A belt drive runs on the outside of a robot's shoulder, and fingers must be kept out of it.

Zero is the upper wheel's axis; x is fore and aft, z up, and depth is measured outward from the arm's mid-plane. The casting's flat rim lies at depth 66, with M3 threads at (±30, 41.3), (±48.5, −15.8) and (±49, −85). With the belt, the wheels are 48 mm across at (0, 0) and 42 mm at (0, −139); their shafts end at depth 80.

The outside should continue the casting. At the rim that has a 59 mm radius over the top, and sides that draw in to about x = ±49 at a ledge at z = −173, where the cover ends. At (0, −145) it needs a flat pad for an oval plate, 42 × 21 mm, held by two M3 screws at x = ±12.

Expect knocks of 30 N and daily wiping. Screw heads must not stand out. 60 a year, with no money for a mould.

The outside is curved in every direction and only 60 are needed, so I sinter the cover from PA12 powder and paint it. That needs no tool, and nylon takes knocks well.

The wall is 2.5 mm. Over the upper wheel the skin lies at depth 85, so the inside is at 82.5 and clears the shaft by 2.5 mm.

Six solid bosses, 13 mm across, stand round the screws. The heads sit in 6.2 mm wells. The upper four are M3 cap heads and bear at depth 72, with 6 mm of nylon under them. Sintered parts vary in length, so the screw holes are 3.6 mm, and the cover keeps 0.4 mm from the casting's ledge.

The two lower heads, at (±49, −85), sit deeper, because the skin falls away there: it lies at depth 73.6 over the screw's middle, but at 70 over the head's outer edge. M3 cap heads are 3 mm high, so on a seat at depth 72 their tops would lie at depth 75. They would stand out by 5 mm at that edge, and part of their seat would be missing. So these two seats lie at depth 68.5 and take M3 × 8 button heads, which are 1.65 mm high. Their tops lie at depth 70.15 in the middle, over 3 mm under the skin, and their round edges fall away below depth 70. That leaves 2.5 mm of nylon under them, and 5.5 mm of each screw in the casting.

The pad rises to depth 91 with sloping sides, so a cloth runs over it. Threads cut in nylon would wear, so two 4 mm holes take brass M3 inserts for the oval plate.

CAD program (CadQuery, mm):

```python
"""Shoulder belt cover. Depth runs along -y, so depth 66 is y = -66."""

import math
import cadquery as cq

COVER_WALL = 2.5
COVER_GAP = 0.4
COVER_BOSS = 10
SCREW_WELL, SCREW_WELL_HIGH = 6.2, 25
COVER_HOLE = 3.6  # ISO 273 coarse for M3, as a sintered cover's length scatters
SHOULDER_ROWS = [(-190, -82, 82, -82, 82, 0, 0), (-170, -82, 82, -82, 82, 0, 0), (-148, -81, 81, -88, 88, 0.05, 1), (-115, -78, 78, -89, 90, 0.15, 2),
                 (-80, -66, 66, -88, 91, 0.5, 4), (-50, -64, 64, -86, 92, 0.72, 4), (-20, -66, 66, -85, 92, 0.85, 4), (0, -66, 66, -85, 92, 0.85, 4)]


def polar(circle, angles):
    return [(circle / 2 * math.cos(math.radians(a)), circle / 2 * math.sin(math.radians(a))) for a in angles]


SHOULDER_SEAM_R, SHOULDER_COVER_Z = -66, -173
SHOULDER_SPOTS_R = polar(102, (54, 126, 198, 342)) + [(-49, -85), (49, -85)]
SHOULDER_HEAD_R = -72
SHOULDER_LOW_HEAD_R = -68.5  # the skin falls away over the two lower screws, which have button heads
BADGE_Z = -145
BADGE_Y = 91
BADGE = (42, 21)
BADGE_SPOTS = [(-12, 0), (12, 0)]


def quarters(z, x0, x1, y0, y1, full, lean):
    """The four arcs of a link's section. full: 0 an ellipse, 1 nearly square; lean: its draft from y = 0."""
    side, corner, arcs = 0.414 + 0.586 * full, 0.776 + 0.224 * full, []
    for sign, b in ((1, y0), (1, y1), (-1, y1), (-1, y0)):
        slope = abs(b) * math.tan(math.radians(lean))
        poles = [(1, 0), (1, side), (corner, corner), (side, 1), (0, 1)]
        arcs.append(cq.Edge.makeBezier([cq.Vector((x0 + x1) / 2 + sign * u * ((x1 - x0) / 2 - v * slope), v * b, z) for u, v in poles[::1 if sign * b > 0 else -1]]))
    return arcs


def even(rows, step=10):
    """Rows at even steps, on curves that pass through the given ones, never overshoot them and end level."""
    rates = [[(v - u) / (b[0] - a[0]) for u, v in zip(a, b)] for a, b in zip(rows, rows[1:])]
    slopes = [rates[0], *([2 * p * q / (p + q) if p * q > 0 else 0 for p, q in zip(a, b)] for a, b in zip(rates, rates[1:])), [1] + [0] * 6]
    count, out = round((rows[-1][0] - rows[0][0]) / step), []
    for i in range(count):
        z = rows[0][0] + i * (rows[-1][0] - rows[0][0]) / count
        k = max(n for n, row in enumerate(rows) if row[0] <= z)
        h = rows[k + 1][0] - rows[k][0]
        t = (z - rows[k][0]) / h
        out.append([(1 + 2 * t) * (1 - t) ** 2 * a + t * (1 - t) ** 2 * h * p + t * t * (3 - 2 * t) * b + t * t * (t - 1) * h * q for a, b, p, q in zip(rows[k], rows[k + 1], slopes[k], slopes[k + 1])])
    return out + [rows[-1]]


def skin(wall=0):
    """The outer body of the shoulder, or the room that a wall leaves in it: a loft through its rows, ending in a barrel round the next axis."""
    rows = [(z, x0 + wall, x1 - wall, y0 + wall, y1 - wall, full, lean) for z, x0, x1, y0, y1, full, lean in even(SHOULDER_ROWS)]
    body = cq.Solid.makeLoft([cq.Wire.assembleEdges(quarters(*row)) for row in rows])
    arcs = quarters(*rows[-1])[:2]
    half = cq.Wire.assembleEdges([*arcs, cq.Edge.makeLine(arcs[1].endPoint(), arcs[0].startPoint())])
    barrel = cq.Workplane(obj=half).toPending().revolve(180, (0, 0, 0), (0, -1, 0), clean=False)
    sides = cq.Workplane(obj=body).faces("not >Z").vals() + barrel.faces("not %PLANE").vals()
    return cq.Workplane(obj=cq.Solid.makeSolid(cq.Shell.makeShell(sides)))


def screw_wells(head, spots, reach=30):
    """Counterbores for sunk M3 screws whose heads bear at this level."""
    return (
        cq.Workplane("XZ", origin=(0, head, 0))
        .pushPoints(spots).circle(SCREW_WELL / 2).extrude(SCREW_WELL_HIGH)
        .pushPoints(spots).circle(COVER_HOLE / 2).extrude(-reach)
    )


cover_room = (
    cq.Workplane("XY")
    .box(200, SHOULDER_SEAM_R + 100, 100 - SHOULDER_COVER_Z - COVER_GAP, centered=False)
    .translate((-100, -100, SHOULDER_COVER_Z + COVER_GAP))
)
badge_pad = (
    cq.Workplane("XZ", origin=(0, -80, BADGE_Z))
    .slot2D(BADGE[0] + 14, BADGE[1] + 14)
    .extrude(BADGE_Y - 80, taper=20)
)
bosses = cq.Workplane("XZ").pushPoints(SHOULDER_SPOTS_R).circle((COVER_BOSS + 3) / 2).extrude(100)
badge_inserts = cq.Workplane("XZ", origin=(0, -BADGE_Y, BADGE_Z)).pushPoints(BADGE_SPOTS).circle(4 / 2).extrude(-8)

result = (
    skin()
    .intersect(cover_room)
    .union(badge_pad)
    .cut(skin(COVER_WALL).cut(bosses))
    .cut(screw_wells(SHOULDER_HEAD_R, SHOULDER_SPOTS_R[:4]))
    .cut(screw_wells(SHOULDER_LOW_HEAD_R, SHOULDER_SPOTS_R[4:]))
    .cut(badge_inserts)
)
```
